- Closes the gap between a drone's canopy and each round arm tube, against rain and rotor wash. It carries no other load.
- Datum: the hub's centre, outward along the tube's axis.
- The tube is 50 mm across. A clamp on it ends at 180 mm, and a hinge begins at 353 mm.
- Two hub plates lie 31 mm above and below the axis. Their edges are at 186 mm (upper) and 191 mm (lower), and the cover must start between them.
- The canopy's opening, at about 199 mm, is 83 mm wide and reaches 31 mm above the axis.
- It is slid on from the tube's inner end before the arm goes into the hub.
- Sun, rain and smoke; 480 needed yearly.

The cover has to change from a flat-sided opening to a round tube. At 480 a year a small mould is reasonable, and ASA stands up to sunlight.

It runs from 182 to 345 mm, clear of clamp and hinge. The wide end is 81 by 60 mm, which leaves 1 mm to each plate. The section stays a rounded oblong to 245 mm, then eases into a circle by 325 mm.

The narrow end is 50.2 mm inside, so it slides along the tube and leaves 0.1 mm a side for adhesive. The inside only ever narrows outward, with 1 degree of draft on the straight lengths, so a single core draws out of the wide end. The wall is about 1.6 mm throughout.

CAD program (CadQuery, mm):

```python
"""Fairing."""

import math
import cadquery as cq

FAIRING_FROM, FAIRING_FLAT, FAIRING_ROUND, FAIRING_TO = 182, 245, 325, 345
FAIRING_W, FAIRING_H, FAIRING_CORNER, FAIRING_END = 81, 60, 5, 53.4
FAIRING_WALL, FAIRING_DRAFT = 1.6, 1


def oblong(plane, w, h, r):
    return (
        plane.moveTo(r - w, -h)
        .hLineTo(w - r)
        .tangentArcPoint((w, r - h), relative=False)
        .vLineTo(h - r)
        .tangentArcPoint((w - r, h), relative=False)
        .hLineTo(r - w)
        .tangentArcPoint((-w, h - r), relative=False)
        .vLineTo(r - h)
        .tangentArcPoint((r - w, -h), relative=False)
        .close()
    )


def fairing_section(x, wall):
    """A rounded oblong at the hub that eases into the tube's circle."""
    t = min(max((x - FAIRING_FLAT) / (FAIRING_ROUND - FAIRING_FLAT), 0), 1)
    t, lean = t * t * (3 - 2 * t), math.tan(math.radians(FAIRING_DRAFT))
    root, tip = (FAIRING_W / 2, FAIRING_H / 2, FAIRING_CORNER), (FAIRING_END / 2, FAIRING_END / 2, FAIRING_END / 2 - 0.2)
    w, h, r = ((a - (x - FAIRING_FROM) * lean) * (1 - t) + (b + (FAIRING_TO - x) * lean) * t - wall for a, b in zip(root, tip))
    return oblong(cq.Workplane("YZ", origin=(x, 0, 0)), w, h, r).val()


def fairing_loft(stations, wall):
    return cq.Workplane(obj=cq.Solid.makeLoft([fairing_section(x, wall) for x in stations]))


def fairing_body(wall):
    easing = [FAIRING_FLAT + (FAIRING_ROUND - FAIRING_FLAT) * k / 8 for k in range(9)]
    return (
        fairing_loft((FAIRING_FROM, FAIRING_FLAT), wall)
        .union(fairing_loft(easing, wall))
        .union(fairing_loft((FAIRING_ROUND, FAIRING_TO), wall))
    )


result = fairing_body(0).cut(fairing_body(FAIRING_WALL))
```
